A counter balance stands on two upright frames, one in front of its beam and one behind; 4,000 frames a year. Datum: x from the scale's middle, z from the counter, y outward from the frame's inner plane.

- Bridge tenons end at y = 2: 17.9 × 8.4 mm at x 0, z 53.5, with an M5 thread in its end; 6.5 × 4.9 mm at x ±53, z 55.5. They must hold the frame square and level.
- A bearing 8.03 mm across and 10 long, axis at z 84, ends flush at y = 8. The beam's knife is lowered into it from above.
- A 30 mm cap, centred at z 81, seats at y = 8; its M4 screw is at z 73.2.
- The beam's end blocks span x 134 to 163, reach y = 3.7 and lie 24.5 below the pivot. Stop them at 4.4° of swing.
- Load: 38 N down on the bearing. The 3 kg scale mustn't tip with 2 kg at x = 200.
- Nineteenth-century ornament; wiped damp.

The ornament and 4,000 a year point to sand-cast iron, painted. The back is flat and lies on the parting, with all relief on the outer face, so no core is needed.

Two rails 41 mm apart carry the load to the feet: 19 N × 143 mm / 41 mm = 66 N in each, under 2 MPa of pull in the low rail. The feet reach 151 mm out, so 2 kg at 200 mm tips with 1,000 N mm against 4,500 from the scale's weight.

The middle mortise, 18 × 9, fits closely lengthwise. The outer two, 8 × 5, fit closely in height and set the frame level. Each has 0.1 mm of play in that direction and more in the other.

The head is open at the top for the knife, and its 8 mm seat still grips the bearing round about 250°. Milled horns on the end scrolls meet the blocks 135 mm out, their tops at z = 49. Soles, seats and horns are machined after casting.

The part in CadQuery (millimetres):

```python
"""Side frame."""

import cadquery as cq
import math

EDGE_Z = 84  # centre edge above the counter
SWING = 4.4
DRAFT, STOCK = 5, 2  # castings: usual draft, and machining stock
FRAME_M = 5
CAP_M = 4
CLEAR = {2.5: 2.9, 4: 4.5, 5: 5.5}
BEARING_D = 8
WEB_H, RAIL_H, HEAD_H = 5, 7.5, 8
HEAD_Z, HEAD_D, HEAD_MOUTH = 81, 29.5, [(2, 3.5), (3.2, 5.6), (11.5, 13), (11.5, 20)]
PEDESTAL = [(16, 58), (15, 65), (10, 65.5), (9, 72)]
TOP_RAIL_Z, RAIL_W = 59.3, 5.6
ARCH = [(12.5, 39), (79, 48.3), (116, 46)]
BOWL_Z, BOWL_D, BOWL_DISH, PANEL_W, BOSS_W = 41.5, 30, 22, 27, 15
ROUNDEL_X, ROUNDEL_Z, ROUNDEL_D, ROUNDEL_DISH, ROUNDEL_BOSS, ROUNDEL_GAP = 92, 52.7, 26, 20, 14, 6.5
BALUSTER_X, LINK_W, LINK_L, LINK_BOSS = 53, 14.5, 12, (9, 5.5)
BALUSTER = [(0, 20.5), (8, 21.5), (8, 26), (4.5, 29), (4.8, 31), (7.8, 34.5), (4.3, 39), (4.6, 40.5), (7, 41.5), (7, 45.5), (0, 46.5)]
LOW_RAIL_Z, LOW_RAIL_W, LOW_RAIL_H = 18.5, 8.5, 6
BEAD_R, BEAD_W, DIAMOND, DIAMOND_SUNK, LEAF = 7.4, 7, 8.5, 4.2, [(13, 0), (12, 5), (0, 8.3)]
POST_X, POST_Z, POST_W, POST_L, POST_H, POST_R = 119.3, 52, 11, 28, 10, 3.6
FLUTE_W, FLUTE_L, FLUTE_DEPTH = 4, 20, 1.2
STOP_X, STOP_R, STOP_ROOT = 134.8, 2.5, (126, 3.2)  # the scroll's horn: centre and radius of its tip, and where its milled top runs out
SCROLL = [(120, 51), (137, 51), (137, 44), (130.5, 42), (131.5, 35.5), (137.5, 32), (141, 37.5), (145.5, 35.5),
          (145, 26), (129, 26), (127.5, 30), (123, 32.5), (120, 40)]
LEG_X, LEG_W, LEG_H, LEG_Z = 137, 16.5, 9, (10, 26)
ABACUS_Z, ABACUS_W, ABACUS_L, ABACUS_H = 26.3, 21.5, 5, 10
FOOT = [(128.5, 12), (146, 12), (149.5, 7), (152, -STOCK), (137.5, -STOCK), (135.5, 6)]
TOES = [(0, 13), (8.5, 11.5), (12, 9.5), (12.5, 6.5), (16, 4), (16.3, -STOCK), (0, -STOCK)]
BRIDGE_Z = 53.5
MORTISES = [((0, 0), (18, 9), 3.2), *(((x, 2), (8, 5), 2.2) for x in (-BALUSTER_X, BALUSTER_X))]
MORTISE_DEPTH = 2
BLOCK_BOTTOM = -24.5
STAY_L = 315
CAP_SCREW_Z = -7.8
STOP_Z = EDGE_Z + STOP_R + (BLOCK_BOTTOM - STOP_R - STOP_X * math.sin(math.radians(SWING))) / math.cos(math.radians(SWING))


def front(x=0, z=0, height=0):
    """A workplane facing the front, at a height above the parting."""
    return cq.Workplane("XZ", origin=(x, -height, z))


def raised(sketch, height, angle=DRAFT, edge=1.2):
    """Raises the sketch from the parting with draft, and rounds its top edges."""
    solid = sketch.extrude(height, taper=angle)
    return solid.faces("<Y").edges().fillet(edge) if edge else solid


def sunk(sketch, depth, angle):
    """The tool for a recess with sloping walls."""
    return sketch.extrude(-depth, taper=angle)


def both_sides(half):
    """The whole outline, from the points of its right half."""
    return half + [(-x, z) for x, z in reversed(half) if x]


def beyond(a, b):
    """The point as far past b as a is before it."""
    return 2 * b[0] - a[0], 2 * b[1] - a[1]


def outline(points, radius, corners=None):
    """A polygon with rounded corners."""
    return cq.Sketch().polygon([*points, points[0]]).vertices(corners).fillet(radius)


def rounded(width, length, radius):
    """A rectangle with rounded corners."""
    return cq.Sketch().rect(width, length).vertices().fillet(radius)


def arched_slot(points, width):
    """A round-ended slot along the arc through three points."""
    points = [cq.Vector(x, z) for x, z in points]
    centre = cq.Edge.makeThreePointArc(*points).arcCenter()
    start, middle, end = (p - centre for p in points)
    side = width / 2 / start.Length
    first = centre + start * (1 + side)
    return (
        front()
        .moveTo(first.x, first.y)
        .threePointArc(centre + middle * (1 + side), centre + end * (1 + side))
        .threePointArc(centre + end + cq.Vector(end.y, -end.x) * side, centre + end * (1 - side))
        .threePointArc(centre + middle * (1 - side), centre + start * (1 - side))
        .threePointArc(centre + start - cq.Vector(start.y, -start.x) * side, first)
        .close()
    )


def frame_casting():
    """The side frame as cast: flat back on y = 0, relief toward -y."""
    roundels = [(-ROUNDEL_X, ROUNDEL_Z), (ROUNDEL_X, ROUNDEL_Z)]

    # top rail, and the arched rail under it
    casting = raised(front(0, TOP_RAIL_Z).rect(2 * POST_X, RAIL_W), RAIL_H, 8)
    casting = casting.union(raised(arched_slot(ARCH, RAIL_W), RAIL_H, 8))

    # link between the rails with its oval boss, and the baluster below
    baluster = outline(BALUSTER, 1.2, cq.selectors.BoxSelector((1, 0, -1), (10, 50, 1)))
    casting = (
        casting
        .union(raised(front(BALUSTER_X, ROUNDEL_Z).rect(LINK_W, LINK_L), WEB_H, edge=0))
        .union(raised(front(BALUSTER_X, ROUNDEL_Z + 0.5, WEB_H).slot2D(*LINK_BOSS), RAIL_H - WEB_H, 15))
        .union(front(BALUSTER_X).placeSketch(baluster).revolve(180, (0, 0), (0, -1)))
    )

    # fluted low rail with sunk diamond and bead
    bead = outline(
        [(-BEAD_W / 2, 0), (BEAD_W / 2, 0), (BEAD_W / 2, BEAD_R), (-BEAD_W / 2, BEAD_R)], BEAD_W / 2 - 0.1, ">Y"
    )
    casting = (
        casting
        .union(raised(front(0, LOW_RAIL_Z).rect(2 * LEG_X, LOW_RAIL_W), LOW_RAIL_H, 10, 0.8))
        .cut(sunk(front(0, LOW_RAIL_Z, LOW_RAIL_H).rect(2 * LEG_X - FLUTE_W, FLUTE_W), FLUTE_DEPTH, 35))
        .union(raised(front(BALUSTER_X, LOW_RAIL_Z).polygon(4, 2 * DIAMOND), HEAD_H + 0.5, 10, 0.8))
        .cut(sunk(front(BALUSTER_X, LOW_RAIL_Z, HEAD_H + 0.5).polygon(4, 2 * DIAMOND_SUNK), FLUTE_DEPTH + 0.5, 45))
        .union(front(ROUNDEL_X, LOW_RAIL_Z).placeSketch(bead).revolve(180, (0, 0), (1, 0)))
    )

    # fluted end post, scroll and leg
    casting = (
        casting
        .union(raised(front(POST_X, POST_Z).placeSketch(rounded(POST_W, POST_L, POST_R)), POST_H, 10))
        .cut(sunk(front(POST_X, POST_Z, POST_H).slot2D(FLUTE_L, FLUTE_W, 90), FLUTE_DEPTH, 35))
        .union(raised(front().placeSketch(outline(SCROLL, 2.2)), HEAD_H))
        .union(raised(front(LEG_X, ABACUS_Z).rect(ABACUS_W, ABACUS_L), ABACUS_H, 3))
        .union(raised(front(LEG_X, sum(LEG_Z) / 2).rect(LEG_W, LEG_Z[1] - LEG_Z[0]), LEG_H, 3))
    )

    # splayed foot, stepped toward the toe
    foot = outline(FOOT, 5, cq.selectors.BoxSelector((LEG_X - 3, 0, -1), (LEG_X + 20, 20, 1)))
    toes = outline(
        [(-h, z) for h, z in TOES],
        3,
        cq.selectors.NearestToPointSelector((-TOES[2][0], TOES[2][1], 0))
        + cq.selectors.NearestToPointSelector((-TOES[4][0], TOES[4][1], 0)),
    )
    casting = casting.union(
        raised(front().placeSketch(foot), TOES[-2][0] + 1, 2, 0)
        .intersect(cq.Workplane("YZ").placeSketch(toes).extrude(STAY_L))
    )
    casting = casting.mirror("YZ", union=True)

    # roundels, their rims open toward the slot between the rails
    casting = (
        casting
        .union(raised(front().pushPoints(roundels).circle(ROUNDEL_D / 2), HEAD_H, 8, 0.8))
        .cut(sunk(front(height=HEAD_H).pushPoints(roundels).circle(ROUNDEL_DISH / 2), HEAD_H - WEB_H, 25))
        .cut(sunk(front(0, 1, HEAD_H).pushPoints(roundels).rect(ROUNDEL_D + 4, ROUNDEL_GAP), HEAD_H - WEB_H, 25))
        .union(raised(front(height=WEB_H).pushPoints(roundels).circle(ROUNDEL_BOSS / 2), RAIL_H - WEB_H, 15, 0.8))
    )

    # leaf in the middle of the low rail
    casting = casting.union(
        front(0, LOW_RAIL_Z).polyline(both_sides(LEAF)).close().revolve(180, (0, 0), (1, 0))
    )

    # centre panel, the bowl under it, and the boss of the frame screw
    bowl = (
        raised(front(0, BOWL_Z).circle(BOWL_D / 2), RAIL_H - 0.3, edge=0)
        .intersect(raised(front(0, BOWL_Z - BOWL_D / 2).rect(2 * BOWL_D, BOWL_D), RAIL_H - 0.3, edge=0))
        .faces("<Y").edges().fillet(1.2)
    )
    casting = (
        casting
        .union(raised(front(0, BOWL_Z - 1).rect(PANEL_W, TOP_RAIL_Z - BOWL_Z, centered=(True, False)), WEB_H, edge=0))
        .union(bowl)
        .cut(sunk(front(0, BOWL_Z, HEAD_H).circle(BOWL_DISH / 2), HEAD_H - WEB_H, 25))
        .union(raised(front(0, BRIDGE_Z - 0.5, WEB_H).placeSketch(rounded(BOSS_W + 2, BOSS_W + 2, 3.5)), 1.8, 45, 0))
        .union(raised(front(0, BRIDGE_Z - 0.5).placeSketch(rounded(BOSS_W, BOSS_W, 2.5)), HEAD_H + STOCK, edge=0))
    )

    # pedestal and head, open at the top for the knife
    base, shoulder, neck, top = PEDESTAL
    lower = both_sides([base, shoulder, beyond(shoulder, neck)])
    upper = both_sides([beyond(top, neck), top])
    pedestal = (
        raised(front().polyline(lower).close(), RAIL_H - 0.3, edge=0)
        .union(raised(front().polyline(upper).close(), RAIL_H - 0.3, edge=0))
        .faces("<Y").edges().fillet(0.8)
    )
    low = beyond(HEAD_MOUTH[1], HEAD_MOUTH[0])
    cheek = [low, HEAD_MOUTH[1], HEAD_MOUTH[2], (HEAD_D, HEAD_MOUTH[2][1]), (HEAD_D, low[1])]
    cheeks = raised(front(0, HEAD_Z).polyline(cheek).close(), HEAD_H + STOCK, 2, 0).mirror("YZ", union=True)
    jaw = raised(
        front(0, HEAD_Z + HEAD_MOUTH[0][1] - HEAD_D / 2).rect(2 * HEAD_D, HEAD_D), HEAD_H + STOCK, 2, 0
    )
    head = raised(front(0, HEAD_Z).circle(HEAD_D / 2), HEAD_H + STOCK, 2, 0).intersect(jaw.union(cheeks))
    return casting.union(pedestal).union(head)


def horn_line():
    """The milled top of the right horn, from the post out and round its tip."""
    root, radius = STOP_ROOT
    return (
        front()
        .moveTo(root, STOP_Z + 6)
        .lineTo(root, STOP_Z + radius)
        .tangentArcPoint((radius, -radius))
        .lineTo(STOP_X, STOP_Z)
        .tangentArcPoint((STOP_R, -STOP_R))
        .lineTo(STOP_X + STOP_R, STOP_Z - 3)
    )


frame = frame_casting().intersect(
    cq.Workplane("XY").box(2 * STAY_L, STAY_L, STAY_L, centered=(True, True, False))
)

# seats of the cap and of the frame screw
frame = frame.cut(front(0, HEAD_Z, HEAD_H).rect(2 * HEAD_D, HEAD_Z).extrude(2 * STOCK))

# bearing seat, and the holes of both screws
frame = (
    frame
    .cut(front(0, EDGE_Z).circle(BEARING_D / 2).extrude(HEAD_H))
    .cut(front(0, HEAD_Z + CAP_SCREW_Z).circle(CAP_M / 2).extrude(HEAD_H))
    .cut(front(0, BRIDGE_Z).circle(CLEAR[FRAME_M] / 2).extrude(HEAD_H))
)

# mortises for the bridge
for (x, z), size, corner in MORTISES:
    frame = frame.cut(front(x, BRIDGE_Z + z).placeSketch(rounded(*size, corner)).extrude(MORTISE_DEPTH))

# the horns stop the beam close to its end knives, so that a load on one pan leaves the centre edges seated
horn = horn_line().hLine(5).lineTo(STOP_ROOT[0] + 16, STOP_Z + 6).close().extrude(POST_H)
frame = frame.cut(horn).cut(horn.mirror("YZ"))

result = frame
```
